The back of a surgical lamp head needs a smooth, wipeable housing that also sheds heat from about 80 W of LEDs; the head may be at most 800 mm across, and 600 are built a year. With distances taken back from the lamp's front face, the front housing's skirt is 691.4 mm in diameter and ends at 66 mm, sealed round its outside by 4 mm foam tape that should be squeezed to 2.8 mm over 6 mm. Eight M4 pillars on a 304 mm radius end at 105.5 mm, a 60 mm wide beam reaches back to 103.5 mm out to 313 mm radius, and midway between two pillars a 56 mm pivot boss, with foam round it to 64 mm, leaves through the side at 66 mm, its axis leaning 3.4 degrees.

A pressing tool of this size wouldn't pay for 600 pieces, but spinning needs only a former. I use 5052-H32 aluminium sheet, 1.5 mm thick, which spins well and carries heat outward.

The side wall is 700 mm across outside. It overlaps the front housing's skirt by 6 mm and leaves the 2.8 mm gap that squeezes the tape. Corners are rounded by 36 mm, which suits spinning and a cleaning cloth.

A flat land rests on the eight pillars, with 5.5 mm holes for their screws, and clears the beam by 2 mm. Inside it the back rises as a shallow cone, 14.5 mm high, to a flat middle. A cone is stiffer than a flat disc of the same thin sheet.

A 61 mm cut at the pivot runs out through the rim, so the shell can be slid on from behind after the boss is in place. Its edge squeezes the boss's foam by 1.5 mm.

The part in CadQuery (millimetres):

```python
"""Rear shell."""

from math import atan2, cos, sin, tan
import cadquery as cq

HEAD_R = 350
AXIS_Z = -66
MASS_Z = -45  # the tilt axis leans from the rim's seam through the head's centre of mass
SKIN = 1.5
LAP = 6
NOTCH_D = 61
LAND_R = 290
BACK_R = 100
BACK_Z = -120
SECTORS = 8
PILLAR_H = 70
CARRIER_T = 4
POST_R = 304
POST_H = 30
LAND_Z = -SKIN - POST_H - CARRIER_T - PILLAR_H
CLEAR = {3: 3.4, 4: 4.5, 5: 5.5, 6: 6.6}  # clearance holes, ISO 273

SHELL_ROUND = 36

WALL_R = HEAD_R - SKIN
RIM_Z = AXIS_Z + LAP
SLOPE = atan2(LAND_Z - BACK_Z, LAND_R - BACK_R)
RUN = SHELL_ROUND * tan(SLOPE / 2)  # from a corner of the cone to the end of its round
RUN_X, RUN_Z = RUN * cos(SLOPE), RUN * sin(SLOPE)
SKIN_X, SKIN_Z = SKIN * sin(SLOPE), SKIN * cos(SLOPE)  # the skin's thickness square to the cone

part = (
    cq.Workplane("XZ")
    # inner face, from the rim to the axis
    .moveTo(WALL_R, RIM_Z)
    .lineTo(WALL_R, LAND_Z + SHELL_ROUND)
    .tangentArcPoint((WALL_R - SHELL_ROUND, LAND_Z), relative=False)
    .lineTo(LAND_R + RUN, LAND_Z)
    .tangentArcPoint((LAND_R - RUN_X, LAND_Z - RUN_Z), relative=False)
    .lineTo(BACK_R + RUN_X, BACK_Z + RUN_Z)
    .tangentArcPoint((BACK_R - RUN, BACK_Z), relative=False)
    .lineTo(0, BACK_Z)
    # outer face, back to the rim
    .lineTo(0, BACK_Z - SKIN)
    .lineTo(BACK_R - RUN, BACK_Z - SKIN)
    .tangentArcPoint((BACK_R + RUN_X + SKIN_X, BACK_Z + RUN_Z - SKIN_Z), relative=False)
    .lineTo(LAND_R - RUN_X + SKIN_X, LAND_Z - RUN_Z - SKIN_Z)
    .tangentArcPoint((LAND_R + RUN, LAND_Z - SKIN), relative=False)
    .lineTo(WALL_R - SHELL_ROUND, LAND_Z - SKIN)
    .tangentArcPoint((HEAD_R, LAND_Z + SHELL_ROUND), relative=False)
    .lineTo(HEAD_R, RIM_Z)
    .close()
    .revolve(360, (0, 0, 0), (0, 1, 0))
)

notch = (
    cq.Workplane(
        cq.Plane(origin=(0, -HEAD_R, AXIS_Z), xDir=(1, 0, 0), normal=(0, -HEAD_R, AXIS_Z - MASS_Z))
    )
    .circle(NOTCH_D / 2)
    .extrude(30, both=True)
)

shell_screws = (
    cq.Workplane("XY", origin=(0, 0, LAND_Z - SKIN))
    .polarArray(POST_R, 180 / SECTORS, 360, SECTORS)
    .circle(CLEAR[5] / 2)
    .extrude(5, both=True)
)

result = part.cut(notch).cut(shell_screws)
```
